A steel punch presses a small ring spring into a well in a moulding. This part centres the spring on the punch's end and surrounds the magnet that holds it there. Datum: the punch's flat pressing face.

- Pocket in the punch: 5.3 mm diameter, 3 mm deep.
- Magnet: 3 mm diameter, 4 mm long, standing on the pocket's floor.
- Ring spring: 5.6 mm bore, 8.6 mm outside, 1.9 mm high, of steel. It lies against the pressing face and is put on by hand.
- At the end of the stroke the well's floor is 2 mm beyond the pressing face. This part must not touch it.
- The magnet's pull must go through the spring, not be short-circuited round it.
- The pressing force bypasses this part. 20 a year.

Brass carries magnetic flux no better than air, so a brass sleeve round the magnet leaves the ring spring as the way back to the steel punch. C360 also turns cleanly, and the whole part comes off the rod in one chucking.

The outside is 5.2 mm. That leaves 0.1 mm on diameter in the pocket for adhesive, and 0.2 mm all round inside the spring. The 3.2 mm bore takes the magnet with the same kind of gap.

The sleeve is 4.5 mm long: 3 mm in the pocket and 1.5 mm beyond the pressing face. It therefore ends inside the 1.9 mm high spring and stays 0.5 mm clear of the well's floor. The magnet's end lies 0.5 mm behind the sleeve's tip, so the sleeve shields it from knocks. A 0.3 mm chamfer at the tip guides the spring on by hand.

The part in CadQuery (millimetres):

```python
"""Punch pilot. A sleeve round the magnet; both stand on the floor of the punch's pocket."""

import cadquery as cq

PILOT_D = 5.2
PILOT_L = 1.5
PILOT_SEAT = 3
PUNCH_EDGE = 0.3
MAGNET_D = 3
MAGNET_PLAY = 0.2

result = (
    cq.Workplane("XY")
    .workplane(offset=-PILOT_L)
    .circle(PILOT_D / 2)
    .extrude(PILOT_L + PILOT_SEAT)
    .faces("<Z")
    .edges()
    .chamfer(PUNCH_EDGE)
    .faces(">Z")
    .workplane(origin=(0, 0, PILOT_SEAT))
    .hole(MAGNET_D + MAGNET_PLAY)
)
```
